A battery slides rearward out of its cradle. We need a bar across the mouth that users remove to change it.

Heights are from the chassis plate, x from the centreline. The cradle ends in two runners, x 50 to 68.5 each side and 14 high, with M4 threads at x ±58, height 8.2. The battery is 130 wide and spans heights 14 to 84. Its handle starts at 43 and must stay free. A foam pad 100 wide, from height 16 to 34, is bonded to your part and presses on the battery. Two caster bolts with 13 mm nuts stand at x ±40, right in the plane of the bar, and reach 12.7 high.

With the robot laid on its back the battery pushes with 50 N. It is used indoors, and 40 are needed a year.

A flat plate does the job, so I laser-cut it from 3.04 mm 6061-T6 and anodise it black.

It is 130 mm wide and runs from height 3.7 to 37.7. The top edge stays 5 mm below the handle. Between x ±50 the lower edge is cut up to height 15, which clears the caster bolts by 2.3 mm and leaves two legs that lie against the runners' ends. The band above the notch is 22.6 mm high, enough to back the whole foam pad.

Taken as a beam between the screws, 116 mm apart, it sees 50 × 116 / 4 = 1,450 N mm from the battery. Its section modulus is 22.6 × 3.04² / 6 = 35 mm³, so the stress is 42 MPa, well below yield.

Two 4.5 mm holes take the screws. All corners are rounded to 2 mm because hands reach past them.

The model, in CadQuery:

```python
"""Battery strap, drawn flat. Its y is the robot's z, the height over the floor; the chassis plate's top is at 152.35."""

import cadquery as cq

CLEAR = {3: 3.4, 4: 4.5, 5: 5.5, 6: 6.6, 8: 9}  # clearance holes
CHASSIS_T = 6.35
CHASSIS_Z = 146
CHASSIS_TOP = CHASSIS_Z + CHASSIS_T
SIDES = (-1, 1)


def both_sides(points):
    return [(side * p[0], *p[1:]) for side in SIDES for p in points]


def symmetric(half):
    return half + [(-x, y) for x, y in half[::-1]]


BATTERY = (130, 260, 70)
RUNNER_X = 50
RUNNER_H = 14
BATTERY_Z = CHASSIS_TOP + RUNNER_H
STRAP_Z, STRAP_SCREWS = (156, 190), both_sides([(58, 160.5)])  # (x, z)
PLATE_T = 3.04

(low, high), half = STRAP_Z, BATTERY[0] / 2
strap = (  # it bars the cradle's mouth
    cq.Workplane("XY")
    .polyline(symmetric([(half, high), (half, low), (RUNNER_X, low), (RUNNER_X, BATTERY_Z + 1)]))
    .close()
    .extrude(PLATE_T)
    .edges("|Z")
    .fillet(2)
    .faces(">Z")
    .workplane(origin=(0, 0, 0))
    .pushPoints(STRAP_SCREWS)
    .hole(CLEAR[4])
)

result = strap
```
